A desk clamp for a monitor arm needs the piece that hangs from the arm's base, passes down behind the desk's edge and holds the clamp's jaw; 60,000 are needed a year. Measured from the arm's swivel axis and the base's seat face, which lies 7 mm above the desk, it takes three countersunk M6 screws, two at 10.5 mm behind the axis and 16 mm to each side and one 25 mm ahead, and its front face stands 25 mm behind the axis. The jaw, 34 mm wide, bears on that face with two M5 screws 27.5 mm apart on the centre line, the lower one 99 or 71.5 mm below the seat, and must change height with its screws only loosened; it pulls down with up to 1900 N, 33 mm ahead of the face. A plastic cover clips round the side edges, 48 mm apart, and the air is dry.

The pull bends the piece with 1900 N x 35.5 mm = 67 N m, so strength comes first. I take C45, 5 mm thick, bent to an angle in a progressive die, tempered to about 870 MPa and zinc-plated. The bend's inside radius is 7.5 mm, 1.5 thicknesses, which C45 stands.

For the jaw's two heights there is one slot: a 5.5 mm channel beside the centre line, with three notches at 27.5 mm pitch. Each notch hooks down behind a lip that stands 3.25 mm above its foot, so the clamp's pull seats the screws and they cannot slip out. Slot and notch take 13 mm of the 48 mm width. The rest carries 67 000 / (35 x 5² / 6) = 460 MPa. The notch's root is sharper stressed and may yield locally at full load.

The flange is countersunk from below, so no head reaches the desk. Shallow beads, 0.8 mm high, lie beside and above the slot, and an 8 mm hole pilots the strip.

The part in CadQuery (millimetres):

```python
"""Upright. Its origin is on the swivel axis at the flange's underside, 5 mm below the base's seat face; +x points ahead, +z up."""

import cadquery as cq

M6_CLEAR, M6_SINK = 6.6, 13.5  # hole and countersink of an ISO 10642 M6 screw
BASE_SCREWS = [(-10.5, -16), (-10.5, 16), (25, 0)]
UPRIGHT_T = 5
UPRIGHT_R = 7.5
UPRIGHT_X, UPRIGHT_W, UPRIGHT_L, UPRIGHT_CORNER, FLANGE_END = -25, 48, 107, 8, 36
NOTCH_TOP = -39
NOTCH_PITCH = 27.5
NOTCH_D = 5.5
NOTCH_LIP = 0.5
CHANNEL_Y = 7.5
NOTCHES = [NOTCH_TOP - i * NOTCH_PITCH for i in range(3)]
BEADS = [(-17.1, -56, 5, 84), (17.1, -56, 5, 84), (0, -19.5, 9.8, 12)]  # y, z, width, length; they keep clear of the bend and of each other
BEAD_H, PILOT_D = 0.8, 8


def outline(corners):
    """A sketch from corners (x, y, radius)."""
    points = [c[:2] for c in corners]
    sketch = cq.Sketch().polygon(points + points[:1])
    for x, y, radius in corners:
        sketch = sketch.reset().vertices(cq.selectors.NearestToPointSelector((x, y, 0))).fillet(radius)
    return sketch.reset()


def keyhole():
    """Corners (y, z) of the upright's slot: a channel, and for each place of a jaw screw a notch that hooks down behind a lip."""
    r, lift = NOTCH_D / 2, 7.5
    wall = CHANNEL_Y - r
    corners = [(CHANNEL_Y + r, NOTCHES[-1] + NOTCH_LIP, 2.4), (CHANNEL_Y + r, NOTCH_TOP + lift, 4)]
    for z in NOTCHES:
        corners += [(wall, z + lift, 2.5) if z != NOTCH_TOP else (2, z + lift, 5), (-r, z + 3.5, 5), (-r, z - r, r - 0.05), (r, z - r, r - 0.05), (r, z + NOTCH_LIP, 0.5)]
        corners += [(wall, z + NOTCH_LIP, 1.4)] * (z != NOTCHES[-1])
    return corners


def bead(y, z, width, length, face):
    radius = min(width / 2 - 0.1, 3)
    small = cq.Sketch().rect(width, length).vertices().fillet(radius).reset()
    large = cq.Sketch().rect(width + 2 * BEAD_H, length + 2 * BEAD_H).vertices().fillet(radius + BEAD_H).reset()
    return (
        cq.Workplane("YZ", origin=(face - BEAD_H, y, z))
        .placeSketch(small, large.moved(cq.Location((0, 0, BEAD_H))))
        .loft()
    )


half = UPRIGHT_W / 2
bend_x = UPRIGHT_X + UPRIGHT_R
upright = (
    cq.Workplane("XZ")
    .moveTo(FLANGE_END, 0)
    .lineTo(bend_x, 0)
    .tangentArcPoint((UPRIGHT_X, -UPRIGHT_R), relative=False)
    .lineTo(UPRIGHT_X, -UPRIGHT_L)
    .lineTo(UPRIGHT_X - UPRIGHT_T, -UPRIGHT_L)
    .lineTo(UPRIGHT_X - UPRIGHT_T, -UPRIGHT_R)
    .tangentArcPoint((bend_x, UPRIGHT_T), relative=False)
    .lineTo(FLANGE_END, UPRIGHT_T)
    .close()
    .extrude(half, both=True)
    .edges("(|X and <Z) or (|Z and >X)")
    .fillet(UPRIGHT_CORNER)
)
for sizes in BEADS:
    upright = upright.union(bead(*sizes, UPRIGHT_X - UPRIGHT_T))
    upright = upright.cut(bead(*sizes, UPRIGHT_X))

slot = cq.Workplane("YZ", origin=(UPRIGHT_X - UPRIGHT_T, 0, 0)).placeSketch(outline(keyhole())).extrude(UPRIGHT_T)
upright = upright.cut(slot)

# the holes start at the underside of the flange
upright = (
    upright.copyWorkplane(cq.Workplane("YX"))
    .pushPoints([(0, 0)])
    .hole(PILOT_D)  # pilot hole
    .copyWorkplane(cq.Workplane("YX"))
    .pushPoints([(y, x) for x, y in BASE_SCREWS])
    .cskHole(M6_CLEAR, M6_SINK, 90)
)

result = upright
```
